Instruments hang under a track robot's cross beam on a tube with a post at each end, and each post carries half of about 10 kg, outdoors. Measured out from the beam's wall and up or down from its underside, the post is held by M5 screws at 12, 36 and 70 mm up; the tube, 35 mm wide and 60 mm high, ends 35 mm out, between 141 and 201 mm down, and fits over a plug that M6 screws hold to the post at 153 and 189 mm down. An instrument bar lies flat along the side of both tube and post, with an M6 bolt passing crosswise through the post 52 mm out and 164 mm down; 48 posts a year.

With about 50 N to carry, the joints set the shape, not the stress. I mill the post from 6061 tooling plate.

- **Width:** 35 mm, the same as the tube, so the instrument bar lies flat on both.
- **Profile:** an 8.5 mm tab lies on the wall. Below it the post slants outward to a foot whose inner face meets the tube's end. A window lightens the slanted part.
- **Tube joint:** two M6 threads, 12 mm deep, in that inner face take the screws of the plug that fits inside the tube.
- **Screw access:** the two lower wall screws lie behind the slanted part. A 29 × 48 mm pocket from the front gives a key a straight way in and leaves the same 8.5 mm under all three heads.

The outline is milled from the side and the pocket from the front. The holes follow in a jig.

The model, in build123d:

```python
"""Hanger post. Origin on the wall, at the beam's lower edge."""

import math
from functools import cache
from build123d import *

PITCH = {3: 0.5, 4: 0.7, 5: 0.8, 6: 1.0, 8: 1.25}  # ISO 261 coarse
TAP_DRILL = {3: 2.5, 4: 3.3, 5: 4.2, 6: 5.0, 8: 6.8}
CLEAR = {3: 3.4, 4: 4.5, 5: 5.5, 6: 6.6, 8: 9.0}  # ISO 273 medium
BEAM_Y = 230
BEAM_H = 180
BEAM_Z = 555
BEAM_BOTTOM = BEAM_Z - BEAM_H / 2
CORNER_R = 6.5
HANGER_T = 35
HANGER_Y = 300
HANGER_BOTTOM = 264
HANGER_TOP = 550
TUBE_H = 60
TUBE_Y = 265
TUBE_TOP, TUBE_Z = HANGER_BOTTOM + TUBE_H, HANGER_BOTTOM + TUBE_H / 2
PLUG_SCREW_Z = 18
POST_TAB, POST_SCREW_Z = 8.5, (477, 501, 535)
BAR_Z = 301
BAR_BOLT_Y, SLOT_NUT_PITCH = 266, 32
X = Vector(1, 0, 0)
Y = Vector(0, 1, 0)
BOTH = (-1, 1)
HUNG = (Align.CENTER, Align.CENTER, Align.MAX)


def facing(point, way):
    """A place at the point whose z axis looks that way."""
    return Location(Plane(point, x_dir=Y * way.X if abs(way.X) > 0.9 else X, z_dir=way))


def outline(*corners):
    """A closed outline through corners (u, v) or (u, v, radius)."""
    with BuildSketch() as face:
        Polygon(*[c[:2] for c in corners], align=None)
        for u, v, radius in (c for c in corners if len(c) == 3):
            fillet(face.vertices().sort_by_distance((u, v, 0))[0], radius)
    return face.sketch


def turned(*corners):
    """The solid that a half section of (radius, z) corners sweeps about z."""
    with BuildPart() as body:
        with BuildSketch(Plane.XZ):
            add(outline(*corners))
        revolve(axis=Axis.Z)
    return body.part


@cache
def tap_hole(size, depth):
    core, bottom = TAP_DRILL[size] / 2, depth + 3 * PITCH[size]
    return turned((0, 0), (size / 2, 0), (size / 2, -depth), (core, -depth), (core, -bottom), (0, -bottom - core / math.tan(math.radians(59))))


def tapped(size, depth, places):
    """Blind threads in the open part, drilled three pitches deeper."""
    tool = tap_hole(size, depth)
    with Locations(*places):
        add(tool, mode=Mode.SUBTRACT)


def drilled(diameter, depth, places):
    with Locations(*places):
        Cylinder(diameter / 2, depth, align=HUNG, mode=Mode.SUBTRACT)


def shape(*corners):
    return outline(*[(BEAM_Y - y, z - BEAM_BOTTOM, *radius) for y, z, *radius in corners])

tab = BEAM_Y + POST_TAB
with BuildPart() as post:
    with BuildSketch(Plane.YZ):
        add(shape((BEAM_Y, HANGER_TOP), (tab, HANGER_TOP), (tab, 518, CORNER_R), (260, 518), (HANGER_Y, TUBE_TOP), (HANGER_Y, HANGER_BOTTOM),
                  (TUBE_Y, HANGER_BOTTOM), (TUBE_Y, TUBE_TOP + 6), (BEAM_Y, BEAM_BOTTOM)))
        add(shape((264, 455, CORNER_R), (241, 455, CORNER_R), (270, 340, CORNER_R), (289, 340, CORNER_R)), mode=Mode.SUBTRACT)
    extrude(amount=HANGER_T / 2, both=True)
    tapped(6, 12, [facing((0, BEAM_Y - TUBE_Y, TUBE_Z + side * PLUG_SCREW_Z - BEAM_BOTTOM), Y) for side in BOTH])
    with BuildSketch(Plane.XZ.offset(POST_TAB)):
        with Locations((0, sum(POST_SCREW_Z[:2]) / 2 - BEAM_BOTTOM)):
            RectangleRounded(HANGER_T - 6, 48, 5.5)
    extrude(amount=60, mode=Mode.SUBTRACT)
    drilled(CLEAR[5], POST_TAB, [facing((0, 0, z - BEAM_BOTTOM), Y) for z in POST_SCREW_Z])
    drilled(CLEAR[6], HANGER_T, [facing((HANGER_T / 2, BEAM_Y - BAR_BOLT_Y - SLOT_NUT_PITCH / 2, BAR_Z - BEAM_BOTTOM), X)])

result = post.part
```
